Signals at 26 GHz must not leak through the seam of a small metal housing, so a conductive seal is wanted for each side of it, 400,000 a year. It lies in a groove 0.8 mm wide and 0.45 deep, closed by a flat metal face. From the housing's tip and centre line, the groove's middle runs through (12.4, 8.1), (25.7, 8.1), (25.7, 6.7), (53.5, 6.7), (53.5, 4.9), (65, 4.9) and (65, 1.8), with corners of 0.6 radius, and the housing reaches 70 °C.

The seal must touch both metal faces all along, yet let the shells close fully. I take a round cord of 0.6 mm: in a groove 0.45 deep it is squeezed by a quarter. Its section of 0.28 mm² fills 79% of the groove's 0.36, so the rubber has somewhere to go and doesn't hold the seam open.

The material is silicone filled with nickel-graphite, which conducts and stands the heat. Straight cord would have to be coaxed round five tight corners by hand. At this volume I mould it lying flat, already in its stepped course with centre-line bends of 0.6, so that it drops into the groove. One shape serves both sides, turned over.

CAD program (OpenSCAD, mm):

```openscad
// EMI gasket.

$fn = 96;

LENGTH = 71;
WALL = 1;
PLAY = 0.1;
SEAT_XS = [25.4, 53.2];
SEAT_YS = [7.8, 6.4];
SLOT_L = 1.5;
COLLAR_X = LENGTH - WALL - SLOT_L / 2;
FLANGE_X = COLLAR_X - WALL - SLOT_L;
// the housing's wall that holds the groove's last leg, and the fibres' hole through it on the centre line, too narrow for waves below 70 GHz
SHIELD_L = 2;
PORT_D = 2.4;
GASKET_D = 0.6;
GASKET_R = 0.6;
GASKET_X = 12.4;
GASKET_Y = 4.9;
GLAND_W = 0.8;
SHIELD_X = FLANGE_X - SLOT_L / 2 - SHIELD_L;
GLAND_XS = [GASKET_X, for (x = SEAT_XS) x - PLAY + GLAND_W / 2, SHIELD_X + SHIELD_L / 2];
GLAND_YS = [for (y = SEAT_YS) y - PLAY + GLAND_W / 2, GASKET_Y];
eps = 0.01;

// leg along x, from x0 up to x1
module leg_x(x0, x1, y)
    translate([x0, y, 0])
        rotate([0, 90, 0])
            cylinder(d = GASKET_D, h = x1 - x0);

// leg along y, from y0 down to y1
module leg_y(x, y0, y1)
    translate([x, y0, 0])
        rotate([90, 0, 0])
            cylinder(d = GASKET_D, h = y0 - y1);

// quarter turn about [x, y], counterclockwise from angle a
module bend(x, y, a)
    translate([x, y, 0])
        rotate([0, 0, a])
            rotate_extrude(angle = 90)
                translate([GASKET_R, 0])
                    circle(d = GASKET_D);

module gasket() {
    last = len(GLAND_YS) - 1;
    for (k = [0 : last]) {
        x0 = GLAND_XS[k];
        x1 = GLAND_XS[k + 1];
        y = GLAND_YS[k];
        y_end = k < last ? GLAND_YS[k + 1] + GASKET_R - eps : PORT_D / 2 + GASKET_D;

        if (k > 0)
            bend(x0 + GASKET_R, y + GASKET_R, 180);
        leg_x(k > 0 ? x0 + GASKET_R - eps : x0, x1 - GASKET_R + eps, y);
        bend(x1 - GASKET_R, y - GASKET_R, 0);
        leg_y(x1, y - GASKET_R + eps, y_end);
    }
}

gasket();
```
